A thin rod carries motion from a servo lever in a robot's head up to one eyebrow; with two per robot, 22 are made a year. Its two steel pins are 2 mm across, and the upper one lies 53.0 mm to the side of the lower one and 130.5 mm above it. Both rods share the lower pin, which has 3.3 mm of free length for the pair, and each may be pushed or pulled with 14 N if a brow jams.

Pin distance fixes the length: √(53.0² + 130.5²) = 140.9 mm between holes. The shared pin fixes the thickness: two links of 1.5 mm fill 3.0 of its 3.3 mm and still turn freely.

What remains is buckling. A strip 3.5 mm wide has a second moment of 3.5 × 1.5³ / 12 = 0.98 mm⁴, so with hinged ends it buckles at about 34 N, more than twice the jam load.

The ends widen to 6 mm rounds, which leaves 1.95 mm of metal about each hole. Holes of 2.1 mm turn on the 2 mm pins with little slack in the brow.

Laser-cut 5052 sheet gives the whole shape flat, with no bends.

The model, in build123d:

```python
"""Brow link."""

from collections import defaultdict, namedtuple
from math import cos, hypot, radians, sin
from build123d import *

Z = Vector(0, 0, 1)
STANDING = (Align.CENTER, Align.CENTER, Align.MIN)
BROW_Y = 62
BROW_Z = 1640
BROW_CRANK = 11
BROW_CRANK_POSE = 35
SERVO_CRANK = 18
SERVO_CRANK_POSE = 17
BROW_SERVO_Z = 1510.5
LOW_PIN_Z = BROW_SERVO_Z + SERVO_CRANK * sin(radians(SERVO_CRANK_POSE))
TOP_PIN_Y, TOP_PIN_Z = BROW_Y - BROW_CRANK * cos(radians(BROW_CRANK_POSE)), BROW_Z + BROW_CRANK * sin(radians(BROW_CRANK_POSE))
LINK_L = hypot(TOP_PIN_Y, TOP_PIN_Z - LOW_PIN_Z)
LINK_T = 1.5
LINK_PIN_D = 2
PITCH = {2: 0.4, 2.5: 0.45, 3: 0.5, 4: 0.7, 5: 0.8, 6: 1, 8: 1.25, 10: 1.5}
Drill = namedtuple("Drill", "at way d depth kind sink", defaults=("", 0))


def aim(at, way, across=None):
    return Plane(tuple(at), x_dir=across, z_dir=way).location


def drill(holes):
    patterns = defaultdict(list)
    for hole in holes:
        patterns[hole[2:]].append(aim(hole.at, hole.way))
    for (d, depth, kind, sink), places in patterns.items():
        with Locations(*places):
            Cylinder(d / 2, depth, align=STANDING, mode=Mode.SUBTRACT)
            if kind == "blind tap":
                Cylinder((d - PITCH[d]) / 2, depth + 3 * PITCH[d], align=STANDING, mode=Mode.SUBTRACT)
            if sink:
                Cone(sink / 2, 0, sink / 2, align=STANDING, mode=Mode.SUBTRACT)


def down(points, z, d, depth, kind="", sink=0):
    return [Drill((x, y, z), -Z, d, depth, kind, sink) for x, y, *_ in points]


def circles(points, d, mode=Mode.SUBTRACT):
    with Locations(*[tuple(p)[:2] for p in points]):
        Circle(d / 2, mode=mode)


def plate(blank, t, holes=()):
    with BuildPart() as piece:
        extrude(blank, t, dir=Z)
        drill(holes)
    return piece.part


LINK_HOLES = down([(0, 0), (LINK_L, 0)], LINK_T, LINK_PIN_D + 0.1, LINK_T)

with BuildSketch() as blank:
    with Locations((LINK_L / 2, 0)):
        Rectangle(LINK_L, 3.5)
    circles([(0, 0), (LINK_L, 0)], 6, Mode.ADD)

result = plate(blank.sketch, LINK_T, LINK_HOLES)
```
